When a child forces a toy robot's wheels, something has to give before the gears do. This part turns with the wheel axle. A spring presses the output gear against it, and the two must slip under overload and catch again.

- Axle: a knurled 3 mm seat ending at a 5 mm flange. From the gear's face to the flange there is 2.2 mm.
- Output gear: acetal, free on a 2.5 mm journal. Its face can be shaped to suit.
- Spring: 9 N as fitted, 11.6 N with the gear pushed back by 0.5 mm.
- It carries 27 mN·m in normal driving, in both directions, and slips at roughly 60 mN·m.
- A neighbouring gear's hub passes 5.6 mm from the axle's centre.
- Greased; 200,000 a year.

Plain friction faces would depend wholly on the grease, so the torque goes through teeth with sloping flanks. Six wedges, 0.5 mm high, ride out of matching notches when the load is too high. They are symmetrical, since the toy drives both ways.

The flanks stand 50° from the axis. With a friction of 0.15, each newton of spring then holds 1.13 N round the axle. At a mean radius of 3.45 mm, 11.6 N gives 45 mN·m. Drag of the gear on its journal and teeth adds to that, and I estimate 60 in all, to be tested.

The disc is 9 mm across, which clears the neighbouring hub by 1.1 mm, and 2.2 mm thick. Its 2.97 mm bore is pressed on the knurl up to the flange, and the spring keeps it there.

It is moulded in PA6, which wears well against the acetal gear.

The model, in CadQuery:

```python
"""Clutch dog, drawn along z on the axle's centre: the gear's face lies at z = 0.9 and the axle's flange at z = 3.1."""

import math
import cadquery as cq

LEAD_IN = 0.2
SHAFT_D = 2
HUB_BORE = SHAFT_D - 0.03
DOG_SEAT = 3
DOG_X = (0.9, 3.1, 4)
CLUTCH_R, CLUTCH_TEETH, CLUTCH_H, CLUTCH_FLANK = (2.6, 4.5), 6, 0.5, 50  # with the gear's drag on pinion and axle it slips at 60 mN m (48 to 75 for a friction of 0.1 to 0.2)


def clutch_tooth():
    """A wedge with sloping flanks, which rides out of its notch under overload."""
    face, flank = DOG_X[0], CLUTCH_H * math.tan(math.radians(CLUTCH_FLANK))
    return (
        cq.Workplane("YZ", origin=(CLUTCH_R[0], 0, 0))
        .polyline([(-0.4 - flank, face), (-0.4, face - CLUTCH_H), (0.4, face - CLUTCH_H), (0.4 + flank, face)])
        .close()
        .extrude(CLUTCH_R[1] - 0.2 - CLUTCH_R[0])
    )


(face, back, _), bore = DOG_X, DOG_SEAT - SHAFT_D + HUB_BORE
dog = cq.Workplane("XY", origin=(0, 0, face)).circle(CLUTCH_R[1]).extrude(back - face)
for i in range(CLUTCH_TEETH):
    dog = dog.union(clutch_tooth().rotate((0, 0, 0), (0, 0, 1), i * 360 / CLUTCH_TEETH))
dog = dog.faces(">Z").workplane(origin=(0, 0, back)).cskHole(bore, bore + 2 * LEAD_IN, 82)

result = dog
```
